- Couples the thumb of an electric hand to its fingers, so that one motor closes both.
- Datum: the fingers' pivot. The thumb's pivot lies 20.6 mm behind it and 39.0 mm toward the thumb side.
- Each end runs on a 4 mm steel pin, 14 mm from its pivot. With the hand nearly closed the pins are 34.15 mm apart.
- Between the neighbouring levers there are 3.8 mm of thickness.
- A gear, 30.7 mm across, is centred 29.9 mm behind the datum and 15.3 mm toward the thumb. When the hand is 30° open, the finger pin's axis passes 4.25 mm from its teeth.
- Force along the link: 500 N in a full pinch, 1 kN when the hand is forced open.
- Yearly: 100.

The gear decides the eyes. The finger pin passes 4.25 mm from its teeth, so an eye of 8 mm clears them by 0.25 mm. Inside goes a bronze bush, 4 × 5 mm, which leaves 1.5 mm of wall on each side.

At 3 mm thickness the two walls make 9 mm², and 1 kN gives 111 MPa there. The shank is 4.5 mm wide and sees 74 MPa. Soft steel would bear that too, but thin walls round a pressed bush should not stretch, so I cut the link from heat-treated 42CrMo4 plate.

The laser gives the outline, with 4 mm radii where shank meets eye. Both bores are then reamed to 4.99 mm in one jig. That fixes their 34.15 mm spacing, on which the meeting of thumb and fingertips depends, and keeps each bore central in its narrow eye. Grease keeps off rust.

The part in build123d (millimetres):

```python
"""Grip link.

Origin on the finger pin's axis, 14 mm from the fingers' pivot, at the face next to the thumb's lever. X to the thumb pin, Z toward the finger's lever.
"""

import math
from collections import namedtuple
from build123d import *

def polar(radius, angle, centre=(0, 0)):
    return centre[0] + radius * math.cos(math.radians(angle)), centre[1] + radius * math.sin(math.radians(angle))


Bore = namedtuple("Bore", "kind d at out depth sink through", defaults=(0, True))
FAR = (0, 0, 1)
PITCH = {2: 0.4, 2.5: 0.45, 3: 0.5, 4: 0.7, 6: 1}
LEAD_IN = 0.3
SNUG = 0.01
FINE = 0.5
COARSE = 0.8
PINION_TEETH = 12
WHEEL_TEETH = 60
SECTOR_TEETH = 72
FINE_CENTRES, CRANK_CENTRES, SECTOR_CENTRES = (m * (PINION_TEETH + n) / 2 for m, n in ((FINE, WHEEL_TEETH), (COARSE, WHEEL_TEETH), (COARSE, SECTOR_TEETH)))
HAND_ANGLES = (-3, 62, -45, -27)
HAND_MOTOR = (28.5, 1)
HAND_FIRST = polar(FINE_CENTRES, HAND_ANGLES[0], HAND_MOTOR)
HAND_SECOND = polar(FINE_CENTRES, HAND_ANGLES[1], HAND_FIRST)
HAND_THIRD = polar(FINE_CENTRES, HAND_ANGLES[2], HAND_SECOND)
KNUCKLE = polar(SECTOR_CENTRES, HAND_ANGLES[3], HAND_THIRD)
THUMB_PIVOT = (77, 27)
LEVER = 14
FINGER_LEVER_ANGLE = 183
THUMB_LEVER_ANGLE = -26
FINGER_PIN, THUMB_PIN = polar(LEVER, FINGER_LEVER_ANGLE, KNUCKLE), polar(LEVER, THUMB_LEVER_ANGLE, THUMB_PIVOT)
GRIP_LINK_Z = (-5.2, -2.2)


def facing(at, way, x_dir=None):
    return Location(Plane(at, x_dir=x_dir, z_dir=way))


def spun(profile):
    """A profile of (radius, z) turned about Z."""
    return Solid.revolve(Face(Wire.make_polygon([(r, 0, z) for r, z in profile])), 360, Axis.Z)


def drill(bores, proud=0.5):
    """Cuts holes in the part being built. Reamed ones have a lead-in at each end; under a blind thread the tap drill goes three pitches deeper."""
    for kind, d, at, out, depth, sink, through in bores:
        sink = sink or (d + 2 * LEAD_IN if kind == "ream" else 0)
        mouth = [(sink / 2, proud), (sink / 2, 0), (d / 2, (d - sink) / 2)] if sink else [(d / 2, proud)]
        floor = [(d / 2, -depth - 0.01 * through)]
        if kind == "ream" and through:
            floor = [(d / 2, LEAD_IN - depth), (d / 2 + LEAD_IN + 0.01, -depth - 0.01)]
        if kind == "tap" and not through:
            floor += [((d - PITCH[d]) / 2, -depth), ((d - PITCH[d]) / 2, -depth - 3 * PITCH[d])]
        add(facing(at, out) * spun([(0, proud), *mouth, *floor, (0, floor[-1][1])]), mode=Mode.SUBTRACT)


def thickness_of(faces):
    return round(faces[1] - faces[0], 2)


def through(kind, d, point, thickness):
    return Bore(kind, d, (*point, thickness), FAR, thickness)


GRIP_LINK_LENGTH, GRIP_LINK_EYE, GRIP_LINK_SHANK = math.dist(FINGER_PIN, THUMB_PIN), 8, 4.5  # the eye passes the third wheel's teeth when the hand is open
GRIP_LINK_BORES = [through("ream", 5 - SNUG, (x, 0), thickness_of(GRIP_LINK_Z)) for x in (0, GRIP_LINK_LENGTH)]
length = GRIP_LINK_LENGTH
eye = GRIP_LINK_EYE
shank = GRIP_LINK_SHANK
offset = 0
thickness = thickness_of(GRIP_LINK_Z)
bores = GRIP_LINK_BORES

with BuildPart() as link:
    with BuildSketch() as plan:
        with Locations((0, 0), (length, 0)):
            Circle(eye / 2)
        with Locations((length / 2, offset)):
            Rectangle(length, shank)
        fillet([v for v in plan.vertices() if abs(abs(v.Y - offset) - shank / 2) < 1e-6], 4)
    extrude(amount=thickness)
    drill(bores)

result = link.part
```
